Needed: the ring that carries a direct-drive motor's magnets and bolts to a hollow machine shaft, 600 a year.
- Shaft: 140 mm spigot, entering from either end. 24 M5 screws on a 150 circle, reaching up to 10 mm into the ring; both ends must accept them.
- Magnets: 22 flat blocks, 70 long, 14.5 wide and 5 thick, evenly spaced, with alternate poles outward and their lower edges ground round. About 0.9 T at their faces; the ring closes the magnetic path behind them.
- Stator bore: 170. Leave at least 0.6 mm of air.
- Torque 280 Nm for 1 s, at up to 620 rpm.
- The magnets must end below the ring's end faces, since the shaft's shoulder passes over them.
- About 90 °C, in humid air.

The ring must conduct flux, so it is steel: S355 tube, turned with bore and outside in one chucking to keep the air gap even, and nickel-plated against rust.

Outside it is 160. Half a magnet's flux returns through the 8.95 mm behind its seat, at 0.9 × 7.25 / 8.95 = 0.73 T. Magnetically it could be thinner, but the M5 threads need the wall: they leave 2.5 mm to the bore and 1.45 mm to a seat.

Each magnet has its own closed seat, about 1 mm deep with round flanks, which fixes its pitch and its place along the ring. It is glued there and carries 280 / (22 × 0.084) = 152 N. The magnets' edges then run 0.7 mm from the stator.

At 71 long, the ring runs 0.5 mm past the magnets at each end. A 0.5 chamfer in the bore leads the spigot in.

The model, in build123d:

```python
"""Rotor ring."""

import math
from build123d import *

EDGE, BREAK = 0.5, 0.2  # lead-ins and broken edges
BOND = 0.05  # glue line
THREAD_D, THREAD_PITCH = 5, 0.8
THREAD_L, DRILL_L, DRILL_POINT = 10, 12.5, 140
ROTOR_BORE, ROTOR_D, ROTOR_L = 140, 160, 71  # 140 H8, for the spigot of the machine's shaft
ROTOR_HOLES, ROTOR_PCD = 24, 150  # the same again in the rear face
POLES = 22
FIRST_POLE = 90
MAGNET_L = 70
MAGNET_PROUD = 4
MAGNET_T, MAGNET_PLAY = 5, 0.1  # each magnet pulls itself into a closed seat, which sets its pitch and its place along the ring
SEAT_FLAT, SEAT_CORNER = 10, 4  # the seat's floor and its round flanks, to which the magnet's lower edges are ground
MAGNET_AT = ROTOR_D / 2 + MAGNET_PROUD - MAGNET_T
SEAT_AT = MAGNET_AT - BOND + SEAT_CORNER  # the centres of the flanks


def tapped_hole(d, pitch, thread_l, drill_l):
    """A blind thread with its chamfer and tap drill, from z = 0 downward."""
    core = (d - pitch) / 2
    point = core / math.tan(math.radians(DRILL_POINT / 2))
    with BuildPart() as hole:
        with BuildSketch(Plane.XZ):
            Polygon((0, 0), (0, -drill_l - point), (core, -drill_l), (core, -thread_l), (d / 2, -thread_l), (d / 2, -BREAK), (d / 2 + BREAK, 0), align=None)
        revolve(axis=Axis.Z)
    return hole.part


def end_faces(length):
    return Plane.XY.rotated((180, 0, 0)), Plane.XY.offset(length)


mounting_hole = tapped_hole(THREAD_D, THREAD_PITCH, THREAD_L, DRILL_L)
with BuildPart() as ring:
    with BuildSketch():
        Circle(ROTOR_D / 2)
        Circle(ROTOR_BORE / 2, mode=Mode.SUBTRACT)
    extrude(amount=ROTOR_L)
    for d, size in ((ROTOR_BORE, EDGE), (ROTOR_D, BREAK)):
        chamfer([rim for rim in ring.edges().filter_by(GeomType.CIRCLE) if math.isclose(rim.radius, d / 2)], size)
    with BuildSketch(Plane.XY.offset(ROTOR_L / 2)):
        with PolarLocations(SEAT_AT, POLES, FIRST_POLE):
            SlotCenterToCenter(SEAT_FLAT, 2 * SEAT_CORNER, rotation=90)
    extrude(amount=MAGNET_L / 2 + MAGNET_PLAY, both=True, mode=Mode.SUBTRACT)
    with Locations(*end_faces(ROTOR_L)), PolarLocations(ROTOR_PCD / 2, ROTOR_HOLES):
        add(mounting_hole, mode=Mode.SUBTRACT)

result = ring.part
```
